A service window in the sloping front of a robot's elbow needs a lid through which one motor lead can leave. In the seat's own coordinates, the flat reaches 1 mm beyond an outline with corners at (28, 30), (140, −10), (140, 64) and (28, 92) mm; the window's are at (40, 40), (128, 8), (128, 54) and (40, 76), and M4 threads stand at (34, 35), (134, −1), (134, 59) and (34, 84). The lead is 9 mm thick and carries a moulded plug of 22 × 26 mm. It passes the lid in a stock split grommet that takes a 16 mm hole. The lid bears no load but sees spatter and dust, and is taken off for service. Yearly need: 400.

The plug is larger than the grommet's hole, so with a closed hole the lead would have to be threaded before its plug went on, and could never be freed without cutting. I open the hole to the lid's edge with a slit 9.5 mm wide. The 9 mm lead slides in sideways, and the split grommet then holds it.

The hole is at (53, 60), wholly over the window and near the short edge, so the slit is only about 19 mm long and crosses the seat between two screws.

The outline stays 1 mm inside the seat's edge, with 5 mm corners. Four 4.5 mm holes match the threads. With no load to carry, 2 mm DC01 is stiff enough over a window about 90 mm long. The lid is cut by laser, deburred and powder-coated.

The part in build123d (millimetres):

```python
"""Elbow front cover."""

import math
from build123d import *

CLEAR = {3: 3.4, 4: 4.5, 5: 5.5, 6: 6.6, 8: 9, 10: 11, 12: 13.5}


def box(u0, u1, v0, v1, r):
    return [(u0, v0, r), (u1, v0, r), (u1, v1, r), (u0, v1, r)]


def outline(corners, grow=0):
    """A closed wire through corners (u, v, radius), counter-clockwise, grown outward by so much."""
    runs = []
    for a, b, c in zip(corners[-1:] + corners[:-1], corners, corners[1:] + corners[:1]):
        p = Vector(*b[:2])
        come, go = (p - Vector(*a[:2])).normalized(), (Vector(*c[:2]) - p).normalized()
        turn = math.atan2(come.cross(go).Z, come.dot(go))
        out = Vector(come.Y + go.Y, -come.X - go.X).normalized()
        p += out * (grow / math.cos(turn / 2))
        r = max(b[2] + (grow if turn > 0 else -grow), 1) if len(b) > 2 and b[2] else 0
        leg, rise = r * math.tan(abs(turn) / 2), math.copysign(r / math.cos(turn / 2) - r, turn)
        runs.append((p - come * leg, p - out * rise, p + go * leg))
    edges = []
    for run, following in zip(runs, runs[1:] + runs[:1]):
        if (run[2] - run[0]).length > 1e-6:
            edges.append(Edge.make_three_point_arc(*run))
        if (following[0] - run[2]).length > 1e-6:
            edges.append(Edge.make_line(run[2], following[0]))
    return Wire(edges)


def plate(corners, thickness, rounds=(), windows=()):
    """A flat cut piece on z = 0: rounds are (diameter, points), windows are outlines."""
    with BuildPart() as part:
        with BuildSketch():
            add(Face(outline(corners)))
            for window in windows:
                add(Face(outline(window)), mode=Mode.SUBTRACT)
            for d, points in rounds:
                with Locations(*points):
                    Circle(d / 2, mode=Mode.SUBTRACT)
        extrude(amount=thickness)
    return part.part


FRONT_COVER = [(28, 30, 5), (140, -10, 5), (140, 64, 5), (28, 92, 5)]
FRONT_SCREWS = [(34, 35), (134, -1), (134, 59), (34, 84)]
GROMMET_AT, GROMMET_D = (53, 60), 16  # the elbow motor's lead leaves here
COVER_T = 2

u, v = GROMMET_AT  # a slit to the edge lets the lead in with its plug on

result = plate(FRONT_COVER, COVER_T, [(CLEAR[4], FRONT_SCREWS), (GROMMET_D, [GROMMET_AT])], [box(0, u, v - 4.75, v + 4.75, 0)])
```
